- Holds the end of a cross-tie on a drone's landing leg, so that the legs cannot splay.
- Leg: 35 mm round aluminium tube that passes through, leaning 22° from upright toward the aircraft's middle. It is the drone's landing spring and bends in the plane of the tie.
- Tie: 25 mm round aluminium tube, level, pointing inward; its axis meets the leg's at 68° to the leg's upward direction.
- The tie pulls with up to 3.6 kN, which also tries to drive the joint up the leg.
- Both tubes may be cross-drilled for 5 mm bolts, but the leg must lose as little bending strength as possible.
- Mud, rain, frost. Yearly need: 200.

Pull decides this joint, and clamping alone would slip. Two M5 bolts cross the tie, 41 and 56 mm from the leg's axis, and a third crosses the leg. That one runs square to the plane of bending, through the leg's neutral axis, where a hole weakens it least. It stops the joint from riding up.

All three pass through 13 mm bosses that are 43 mm long. At the tie, each bolt bears on 17.7 mm of nylon: 1,800 / (17.7 x 5) = 20 MPa. PA12 breaks at 42 to 48 MPa, so I make the wall round the tie 7.65 mm thick to hold the peaks near the holes down. The bolt through the leg has less to bear on: 43 - 35.3 = 7.7 mm. The pull drives the joint up with 3,600 x cos 68° = 1,350 N, so if friction takes none of it, the nylon there bears 1,350 / (7.7 x 5) = 35 MPa. That is still under 42, but it is the joint's tightest spot.

A 2 mm slit with two M4 bolts takes up the 0.3 mm of play on both tubes. The tie's socket is 41 mm deep. The slanted bores and bosses come free in powder printing; a mould would need several slides.

CAD program (build123d, mm):

```python
"""Side tee. The axes of leg and tie meet at the origin; x points down the leg, so the tie's 68 degrees from upward are 112 here."""

import math
from collections import namedtuple
from build123d import *

X = Vector(1, 0, 0)
Z = Vector(0, 0, 1)
UP = (Align.CENTER, Align.CENTER, Align.MIN)
SIDES = (1, -1)


def sin(angle):
    return math.sin(math.radians(angle))


def cos(angle):
    return math.cos(math.radians(angle))


def tan(angle):
    return math.tan(math.radians(angle))


def polar(r, angle):
    return r * cos(angle), r * sin(angle)


PITCH = {4: 0.7, 5: 0.8, 8: 1.25, 12: 1.75}
CLEAR = {4: 4.5, 5: 5.5, 8: 9}
LEAD = 0.5  # lead-in chamfer of seats and spigots
Bore = namedtuple("Bore", "at way d depth kind", defaults=["drill"])
LEG_LEAN = 22
LEG_D = 35
TIE_D = 25
TEE_WALL, TEE_PLAY, TEE_WEB, TEE_SLIT, TEE_EAR = 3.5, 0.3, 15, 2, 5.5
Tee = namedtuple("Tee", "run branch length floor reach angle branch_wall bolt_room", defaults=[TEE_WALL, TEE_EAR])
SIDE_TEE = Tee(LEG_D, TIE_D, 48, 27, 68, 90 + LEG_LEAN, branch_wall=8, bolt_room=6.5)
TIE_BOLT_R, TIE_BOSS_D, TIE_BOSS_L = (41, 56), 13, 43  # the ties keep the legs from splaying, so they are bolted through
TIE_BOLT_AT = [polar(r, SIDE_TEE.angle) for r in (0, *TIE_BOLT_R)]  # the first, on the leg's neutral axis, keeps the tee from riding up


def facing(at, way):
    """A place whose z points along way."""
    return Plane(Vector(at), z_dir=way).location


def cut_holes(bores):
    """Sinks the holes into the part that is being built."""
    for bore in dict.fromkeys(b._replace(at=None, way=None) for b in bores):
        with Locations(*[facing(b.at, b.way) for b in bores if b[2:] == bore[2:]]):
            Cylinder(bore.d / 2, bore.depth, align=UP, mode=Mode.SUBTRACT)
            if bore.kind == "tap":
                Cylinder((bore.d - PITCH[bore.d]) / 2, bore.depth + 3 * PITCH[bore.d], align=UP, mode=Mode.SUBTRACT)
            if bore.kind == "ream":
                Cone(bore.d / 2 + LEAD, bore.d / 2, LEAD, align=UP, mode=Mode.SUBTRACT)


def cut_seat(at, way, d, depth):
    """A round seat with its lead-in."""
    with Locations(facing(at, way)):
        Cylinder(d / 2, depth, align=UP, mode=Mode.SUBTRACT)
        Cone(d / 2 + LEAD, d / 2, LEAD, align=UP, mode=Mode.SUBTRACT)


def slab(x, y, z, mode=Mode.ADD):
    """A block between two values on each axis."""
    with Locations((sum(x) / 2, sum(y) / 2, sum(z) / 2)):
        Box(*(abs(b - a) for a, b in (x, y, z)), mode=mode)


def tee_bolts(tee):
    """The two bolts in the corners between run and branch."""
    y, aside = tee.run / 2 + TEE_WALL + tee.bolt_room, tee.branch / 2 + tee.branch_wall + tee.bolt_room
    return [(y / tan(tee.angle) + s * aside / sin(tee.angle), y) for s in SIDES]


def tee_body(tee, bolts, play, through=None):
    """The run lies along x and the branch in the xy plane; through: the places of bolts across the tubes."""
    way = Vector(*polar(1, tee.angle))
    with BuildPart() as body:
        Cylinder(tee.run / 2 + TEE_WALL, tee.length, rotation=(0, 90, 0))
        with Locations(facing((0, 0, 0), way)):
            Cylinder(tee.branch / 2 + tee.branch_wall - 0.2, tee.reach, align=UP)
        with BuildSketch():
            for bolt in bolts:
                root = way * 0.6 * tee.reach if bolt[1] > 0 else Vector(bolt[0], 0)
                SlotCenterPoint((Vector(bolt) + root) / 2, bolt, 2 * TEE_EAR)
                SlotCenterPoint(Vector(bolt) * 0.6, bolt, 2 * TEE_EAR - 1)
        extrude(amount=TEE_WEB / 2, both=True)
        if through:
            with Locations(*through):
                Cylinder(TIE_BOSS_D / 2, TIE_BOSS_L)
                Cylinder(CLEAR[5] / 2, TIE_BOSS_L, mode=Mode.SUBTRACT)
        Cylinder((tee.run + play) / 2, 3 * tee.length, rotation=(0, 90, 0), mode=Mode.SUBTRACT)
        for s in SIDES:
            cut_seat((s * tee.length / 2, 0, 0), -s * X, tee.run + play, LEAD)
        cut_seat(way * tee.reach, -way, tee.branch + play, tee.reach - tee.floor)
        cut_holes([Bore((*bolt, TEE_WEB / 2), -Z, CLEAR[4], TEE_WEB) for bolt in bolts])
    return body.part


tee = SIDE_TEE
through = TIE_BOLT_AT

with BuildPart() as fitting:
    add(tee_body(tee, tee_bolts(tee), TEE_PLAY, through))
    slab((-tee.length, tee.length), (0, 2 * tee.reach), (-TEE_SLIT / 2, TEE_SLIT / 2), Mode.SUBTRACT)

result = fitting.part
```
